Behind the impeller of a small suction fan, one piece must hold the motor and let the air through to the rear. Datum: the shaft's axis, z = 0 at the fan's inlet.

- The PC-ABS housing has a bore of 49.6 mm with a ledge at z 19.5, open to radius 24. The joint is permanent.
- The impeller has nine blades and turns at 80,000 rpm. Its rearmost ring, from radius 18.5 to 22.5, ends at z 18.1; in front of the motor's screws its back is hollow and ends at z 16.4. Air leaves it at radius 22, swirling.
- The motor, 28 mm across and 62 g, stands behind. It has a centring boss of 10 mm and two M2.5 threads 8 mm either side of the axis, for pan-head screws 6 mm long.
- About 20 l/s must pass at full flow.
- The blades run 0.8 mm from the housing, so the motor must sit central.
- 200,000 a year.

Motor plate and air passage share one flat piece, 3 mm thick: a solid hub of 38 mm, an outer ring, and vanes between them. It is moulded in PC-ABS like the housing, so the two can be welded.

Centring comes first. The ring is 0.08 mm larger than the housing's bore and presses in against the ledge. The motor's boss sits in a 10.1 mm hole at the centre. On the ledge, the plate clears the impeller by 1.4 mm, and the M2.5 screws still have 3 mm for the threads. Their heads stand 2.1 mm in front of the plate, to z 17.4, and clear the impeller's hollow back by 1 mm.

The passage runs from radius 19 to 23.5. Less the vanes it leaves about 530 mm², so 20 l/s passes at roughly 38 m/s.

Eleven vanes, 1.2 mm thick and set 35° off the radius, break the swirl and tie hub to ring. Eleven shares no factor with nine, so the blades never pass several vanes at once, which softens the whine. All walls run along the axis and draw straight from the mould.

The part in CadQuery (millimetres):

```python
"""Fan diffuser."""

import cadquery as cq

TIGHT = 0.05
MOTOR_SCREW = 8

FAN_R = 27
DIFFUSER_Z = 19.5

z = DIFFUSER_Z
base = cq.Workplane("XY", origin=(0, 0, z))

hub = base.circle(38 / 2).extrude(3)
ring = (
    base.circle((2 * (FAN_R - 2.2) + TIGHT + 0.03) / 2)
    .circle((2 * FAN_R - 7) / 2)
    .extrude(3)
)
vane = (
    base.transformed(offset=(21.3, 0, 0), rotate=(0, 0, 35))
    .rect(6.8, 1.2)
    .extrude(3)
)

diffuser = hub.union(ring)
for k in range(11):
    diffuser = diffuser.union(vane.rotate((0, 0, 0), (0, 0, 1), k * 360 / 11))

holes = (
    base.circle(10.1 / 2)
    .pushPoints([(-MOTOR_SCREW, 0), (MOTOR_SCREW, 0)])
    .circle(2.8 / 2)
    .extrude(3)
)
diffuser = diffuser.cut(holes)

result = diffuser
```
